This is the outer side of a robot's upper arm on the left, where no cables run. It closes the elbow bearing against coolant and swarf, and is what people see and bump into.

Zero is the shoulder axis, x toward the elbow, widths from the arm's centre plane. It lies on a side plate whose outer face is at 53 mm and whose edge has 46.7 mm radius round the elbow axis, at x = 400. There a trunnion and its screws stand out to 58 mm, within 22 mm of the axis. On the shoulder axis a turning joint needs a 38 mm sleeve to pass.

Threads to use: M6 in the arm's core, 11 mm below the plate's face, at (203, ±28) and (262, 0); M4 in the plate at (372, ±20), (75, ±46) and (135, ±46); M4 in a tie bar at (303, 0), also 11 mm down. We build 150 arms a year, one each.

A knock from a passing part shouldn't crack it, and it should stiffen the plate that it is bolted to. So it is milled from 6061 plate, outside first, and powder-coated.

It reaches from 43 to 70 mm. The inner 10 mm is a lip, 3 mm thick, that wraps the side plate's edge with 0.3 mm of gap at the elbow and covers the joint. A bead of soft sealant between the piece and the plate keeps coolant out. The lip ends at x = 73, short of the shoulder. A round notch of 21 mm radius lets the 38 mm sleeve pass with 2 mm to spare.

Inside, the piece is hollowed to 64 mm. That saves weight and clears the trunnion by 6 mm. Solid metal stays round the screws, with two round bosses for those in the middle.

All screw heads are sunk. The four at the edges lie in recesses that run out through the 9 mm bevel. A shallow panel of 0.91 mm is cut into the outer face.

The part in CadQuery (millimetres):

```python
"""Left arm side."""

from math import acos, atan2, cos, degrees, dist, radians, sin
import cadquery as cq

UPPER_ARM = 400
SIDE_OUT = 53
TEAL_IN = 43
TEAL_OUT = 70
TEAL_BEVEL = 9
TEAL_LOW, TEAL_LOW_R, TEAL_TOP_R, TEAL_NOTCH_R, LIP_FROM, LIP_T = 58, 56, 50, 21, 73, 3
TEAL_BOLTS = [(203, -28), (203, 28), (262, 0)]
TIE_AT = (303, 0)
TEAL_TOP_SCREWS, TEAL_EDGE_SCREWS = [(372, -20), (372, 20)], [(x, s * 46) for x in (75, 135) for s in (-1, 1)]
BOX_PLATE_T = 0.91
CLEARANCE = {3: 3.4, 4: 4.5, 5: 5.5, 6: 6.6, 8: 9}
COUNTERBORE = {3: 6.5, 4: 8, 5: 10, 6: 11, 8: 15}


def polar(centre, r, angle):
    return (centre[0] + r * cos(radians(angle)), centre[1] + r * sin(radians(angle)))


def heading(a, b):
    return degrees(atan2(b[1] - a[1], b[0] - a[0]))


def level(z):
    return cq.Workplane("XY", origin=(0, 0, z))


def contour(z, *discs):
    """The outline that wraps discs (x, y, r), taken anticlockwise. A negative r rounds an inside corner."""
    pairs = list(zip(discs, discs[1:] + discs[:1]))
    normals = [heading(a, b) - degrees(acos((a[2] - b[2]) / dist(a[:2], b[:2]))) for a, b in pairs]
    outline = level(z).moveTo(*polar(discs[0], discs[0][2], normals[-1]))
    for k, (a, b) in enumerate(pairs):
        before, after = normals[k - 1], normals[k]
        sweep = (after - before) % 360 if a[2] > 0 else -((before - after) % 360)
        outline = outline.threePointArc(polar(a, a[2], before + sweep / 2), polar(a, a[2], after))
        outline = outline.lineTo(*polar(b, b[2], after))
    return outline.close()


def ends(z, inset):
    return contour(z, (TEAL_LOW, 0, TEAL_LOW_R - inset), (UPPER_ARM, 0, TEAL_TOP_R - inset))


side = ends(TEAL_IN, 0).extrude(TEAL_OUT - TEAL_IN).faces(">Z").edges().chamfer(TEAL_BEVEL)

# lip around the inner face, open at the low end
side = side.cut(ends(TEAL_IN, LIP_T).extrude(SIDE_OUT - TEAL_IN))
side = side.cut(level(TEAL_IN).box(LIP_FROM, 120, SIDE_OUT - TEAL_IN, centered=(False, True, False)))

# seat of the box plate, and the notch
side = side.cut(contour(TEAL_OUT - BOX_PLATE_T, (TEAL_LOW, 0, 42), (307, -31, 8), (307, 31, 8)).extrude(BOX_PLATE_T))
side = side.cut(level(TEAL_IN).circle(TEAL_NOTCH_R).extrude(TEAL_OUT - TEAL_IN))

# hollow, to save weight and clear the trunnion
hollow = contour(
    SIDE_OUT,
    (TEAL_LOW + 14, 0, 38),
    (180, -26, 10), (203, -29, -9), (226, -26, 10),
    (350, -25, 10), (372, -21, -7),
    (UPPER_ARM, 0, 27),
    (372, 21, -7), (350, 25, 10),
    (226, 26, 10), (203, 29, -9), (180, 26, 10),
).extrude(TEAL_OUT - 6 - SIDE_OUT)
side = side.cut(hollow)

for spot, d in ((TEAL_BOLTS[2], 17), (TIE_AT, 14)):
    side = side.union(level(SIDE_OUT).center(*spot).circle(d / 2).extrude(TEAL_OUT - 2 - SIDE_OUT))

# screw recesses that run out through the bevel
recesses = (
    level(TEAL_OUT - 11)
    .pushPoints([(x, y + 10 if y > 0 else y - 10) for x, y in TEAL_EDGE_SCREWS])
    .slot2D(20 + COUNTERBORE[4] + 0.4, COUNTERBORE[4] + 0.4, 90)
    .extrude(11)
)
side = side.cut(recesses)

side = (
    side.copyWorkplane(level(TEAL_OUT))
    .pushPoints(TEAL_BOLTS)
    .cboreHole(CLEARANCE[6], COUNTERBORE[6], 9, TEAL_OUT - SIDE_OUT)
    .pushPoints(TEAL_TOP_SCREWS + [TIE_AT])
    .cboreHole(CLEARANCE[4], COUNTERBORE[4], 7, TEAL_OUT - SIDE_OUT)
    .pushPoints(TEAL_EDGE_SCREWS)
    .hole(CLEARANCE[4], TEAL_OUT - SIDE_OUT)
)

result = side
```
